Each slot of a small motor's stator needs insulation between the copper and the steel. The phases see 277 V.

The core is 60 mm long and has 24 slots. Measured from the motor's axis, a slot starts at 25 mm radius, 3.6 mm wide. It widens at 7.5° a side and ends in a round bottom of 2.9 mm radius, centred at 33.5 mm. Wires are drawn in through a 2 mm opening on the inner side, together with a separate cap that closes the slot. The finished stator is varnished and baked. The wire bends over the core's sharp end edges, so these need cover too. That makes 120,000 pieces a year, and every tenth of a millimetre here is taken from the copper.

Copper room argues for a thin sheet, so I use polyester film of 0.25 mm. It takes 0.5 mm from the slot's width.

The piece is one strip, about 26 x 64 mm, folded into a U that follows the slot's sides and round bottom. Its legs end at 25 mm radius and leave the inner side open for the wires. There the cap can slip inside them and lap the film.

At 64 mm it stands 2 mm out of the core at each end. These cuffs keep the turning wires off the steel's edges and lengthen the path along the surface from copper to core. The section is the same throughout, so cutting and folding finish the part. The varnish fixes it.

The part in build123d (millimetres):

```python
"""Slot liner."""

from math import copysign, cos, radians, sin, tan
from build123d import *

DIE_DRAFT = 2
CORE_LONG = 60
SLOTS = 24
TOOTH = 3
SLOT_FROM = 25
SLOT_CENTRE = 33.5
FILM = 0.25
CUFF = 2


def polar(r, angle):
    return r * cos(radians(angle)), r * sin(radians(angle))


def lean(length, draft=DIE_DRAFT):
    return length * tan(radians(draft))


SLOT_SLOPE = 180 / SLOTS


def slot_radius(centre, inset):
    return centre * sin(radians(SLOT_SLOPE)) - TOOTH / 2 - inset


def slot(inset, start, centre=SLOT_CENTRE):
    """The slot on +x between parallel teeth, less an inset, from x = start to a round end about the centre."""
    r = slot_radius(centre, inset)
    x, y = polar(r, 90 + SLOT_SLOPE)
    x += centre
    half = y - lean(x - start, SLOT_SLOPE)
    with BuildSketch() as sketch:
        with BuildLine():
            Polyline((x, y), (start, half), (start, -half), (x, -y))
            ThreePointArc((x, -y), (centre + copysign(r, centre - start), 0), (x, y))
        make_face()
    return sketch.sketch


section = slot(0, SLOT_FROM) - slot(FILM, SLOT_FROM - 1)
with BuildPart() as liner:
    extrude(section, CORE_LONG / 2 + CUFF, both=True)

result = liner.part
```
